We need the side of a ride-on toy's body, two per toy, 800 a year. It carries half the seat load, 280 N, and children reach toys on the shelf through it. Datum: mid-length, on the footrest's axis.

- Seat: 18 mm board, 420 long, top at +247. Shelf: 18 mm, 556 long, top at +56. Both have centred tongues, 7.8 thick and 2.5 long.
- 6 mm countersunk wood screws from outside: seat at 0 and ±175, height +238; shelf at 0 and ±242, height +47; batten at 0, +25.5.
- Footrest: 25.4 mm dowel at the datum, slides out by hand.
- The body drops from above onto two 25 mm rods at ±245, height 0.
- Chassis screws: M6 at ±162, height 0, into tee nuts pressed in from inside (barrel 7.5 x 8 mm).
- Chassis rods at ±325 limit the length to 625 mm.
- The chassis also goes on upside down, as a rocker. The rods at ±245 and the chassis screws must fit either way up.

Indoor use.

The frame is routed from 9 mm birch plywood and lacquered. That thickness holds the 8 mm nut barrel. The frame is 598 x 278 mm overall.

A window opens the side, leaving a 30 mm top rail and 30 mm uprights. The seat's 280 N comes in through three screws. Over the 462 mm span that makes 16 N·m at mid-rail, about 17 MPa at the screw hole, against roughly 40 for birch plywood. The window's lower edge stays 17 mm above the shelf, which helps keep toys from rolling out sideways.

Grooves 8 mm wide and 3 mm deep take the tongues, so the screws don't carry the boards alone. 

Notches of 25.5 mm in the bowed lower edge sit on the rods and bring the holes into line. The footrest's bore is 26 mm, for a sliding fit. All countersinks are on the outer face, and the outline is symmetrical, so one program makes left and right.

The model, in CadQuery:

```python
"""Side frame."""

from math import asin, cos, radians, sin

import cadquery as cq

PLY = 9  # thickness of the frame
BOARD = 18  # thickness of seat and shelf
EASE = 1  # broken edges of the frame, its window and the footrest's bore
FOOTREST_BORE = 26  # in the frames
BATTEN_H = 25
FRAME_TOP = 247
FRAME_TOP_L, FRAME_RAKE, FRAME_CORNER_R = 508, 15, 65
FRAME_H, RUNNER_R = 278, 850  # bowed lower edge
RAIL = 30
WINDOW_TOP_L, WINDOW_H, WINDOW_BOW_R = 462, 144, 2000
WINDOW_TOP_R, WINDOW_LOW_R = 22, 12
SADDLE_D, SADDLE_MOUTH_R = 25.5, 3  # notches that seat the body on the inner tie rods with all holes in line
SEAT_L, SEAT_SCREW_X = 420, 175
SHELF_L, SHELF_TOP, SHELF_SCREW_X = 556, 56, 242
GROOVE_W, SEAT_RUN_OUT, SHELF_RUN_OUT = 8, 10, 5  # grooves inside the frames, which run on past the ends of the boards
GROOVE_DEPTH = 3
CHASSIS_SCREW_X = 162  # level with the footrest, so that they fit either way up
INNER_ROD_X = 245  # level with the footrest, so that the body rests on them either way up
SINK_D = 12.6
CLEAR_D = 6.6
NUT_BARREL_D = 7.5
SIDES = (-1, 1)
SEAT_SCREWS = [(k * SEAT_SCREW_X, FRAME_TOP - BOARD / 2) for k in (-1, 0, 1)]
SHELF_SCREWS = [(k * SHELF_SCREW_X, SHELF_TOP - BOARD / 2) for k in (-1, 0, 1)]
BATTEN_SCREWS = [(0, SHELF_TOP - BOARD - BATTEN_H / 2)]
FRAME_SCREWS = SEAT_SCREWS + SHELF_SCREWS + BATTEN_SCREWS
CHASSIS_SCREWS = [(k * CHASSIS_SCREW_X, 0) for k in SIDES]


def bowed_trapezoid(top, top_length, height, bow_r, top_r, low_r):
    """A straight top, raked ends and a bowed lower edge."""
    rake = radians(FRAME_RAKE)
    # half the angle of the bow, between the raked ends
    half = rake + asin((top_length / 2 * cos(rake) - (bow_r - height) * sin(rake)) / bow_r)
    low_x = bow_r * sin(half)
    low_y = top - height + bow_r * (1 - cos(half))
    return (
        cq.Workplane("XY")
        .moveTo(-top_length / 2, top)
        .lineTo(top_length / 2, top)
        .lineTo(low_x, low_y)
        .threePointArc((0, top - height), (-low_x, low_y))
        .close()
        .extrude(PLY)
        .edges("|Z").edges(">Y").fillet(top_r)
        .edges("|Z").edges("<Y").fillet(low_r)
    )


def frame_blank():
    blank = bowed_trapezoid(FRAME_TOP, FRAME_TOP_L, FRAME_H, RUNNER_R, FRAME_CORNER_R, FRAME_CORNER_R)
    saddles = (
        cq.Workplane("XY")
        .pushPoints([(k * INNER_ROD_X, 0) for k in SIDES])
        .circle(SADDLE_D / 2)
        .extrude(PLY)
    )
    return (
        blank.cut(saddles)
        .edges("|Z")
        .filter(lambda e: abs(abs(e.Center().x) - INNER_ROD_X) < SADDLE_D / 2)
        .fillet(SADDLE_MOUTH_R)
    )


def groove(top, length):
    # the ends are routed round instead of tapering out
    return (
        cq.Workplane("XY")
        .pushPoints([(0, top - BOARD / 2)])
        .slot2D(length, GROOVE_W)
        .extrude(GROOVE_DEPTH)
    )


window = bowed_trapezoid(FRAME_TOP - RAIL, WINDOW_TOP_L, WINDOW_H, WINDOW_BOW_R, WINDOW_TOP_R, WINDOW_LOW_R)
bore = cq.Workplane("XY").circle(FOOTREST_BORE / 2).extrude(PLY)

frame = (
    frame_blank()
    .cut(window)
    .cut(bore)
    .faces("<Z or >Z").edges().fillet(EASE)
    .cut(groove(FRAME_TOP, SEAT_L + 2 * SEAT_RUN_OUT))
    .cut(groove(SHELF_TOP, SHELF_L + 2 * SHELF_RUN_OUT))
)

result = (
    frame.faces(">Z").workplane(origin=(0, 0, PLY))
    .pushPoints(FRAME_SCREWS).cskHole(CLEAR_D, SINK_D, 90)
    .pushPoints(CHASSIS_SCREWS).hole(NUT_BARREL_D)
)
```
